Two of these per battery pack, 100,000 a year, connect the ends of a row of cells to the circuit board. Each carries up to 16 A for a few minutes.

Datum: the cell's axis, at its end face. The face is 18.4 mm in diameter, and the contact is either the flat can or a cap 6.6 mm across. The cap stands 1.2 mm proud of the can's rim, which is the cell's other pole. A card ring, 0.3 mm thick and 9 mm in the bore, is glued over that rim out to the full 18.4 mm. The board lies parallel to the axis. Its near face is 9.9 mm from it, and it is 1 mm thick. The board can be slotted up to 13 mm long, and there is 1.7 mm free behind it.

A partition or a foam pad presses on the outside of the piece, so it must be flat there. No soldering heat may reach the cell. Cells vary a little in length.

The heat rule sets the order: solder into the bare board first, weld to the cell afterwards. A plain flat strip suits both, and it can lean a little to meet a cell that is long or short.

Soft copper, nickel-plated, takes solder and a laser weld. At 11 x 0.3 mm the section is 3.3 mm², so 16 A gives 4.8 A/mm².

The length is 16.9 mm. It runs 5 mm past the axis, which covers the cap and leaves room for several welds, and at the other end it stands 1 mm out behind the board for the solder. Its upper corners stay inside the can's outline. At the cap end the strip crosses the rim of the other pole, 0.9 mm clear of the card ring. Soft copper can be pressed across that gap and short the cell, so the ring must be in place before the tab is welded. The 0.6 mm corner radii leave nothing sharp against the foam. It is blanked from plated coil.

The model, in FreeCAD:

```python
"""End tab. Soldered in the bare board, and welded to its cell afterwards, so that no soldering heat reaches the cell."""

import FreeCAD as App
import Part
from FreeCAD import Vector

CELL_D = 18.4
AXIS_Y = 15.6
STRIP_T, STRIP_W, STRIP_R, STRIP_PAST = 0.3, 11, 0.6, 5
CUSHION_T = 0.5
BARRIER_T = 0.2
BOARD_T = 1
BOARD_Y = AXIS_Y - CELL_D / 2 - CUSHION_T - BARRIER_T
SOLDER_TIP = 1
TIP_Y = BOARD_Y - BOARD_T - SOLDER_TIP

tab = Part.makeBox(
    STRIP_W, STRIP_PAST + AXIS_Y - TIP_Y, STRIP_T, Vector(-STRIP_W / 2, TIP_Y - AXIS_Y, 0)
)
corners = [e for e in tab.Edges if e.BoundBox.ZLength > STRIP_T / 2]
tab = tab.makeFillet(STRIP_R, corners)

result = tab
Part.show(result)
```
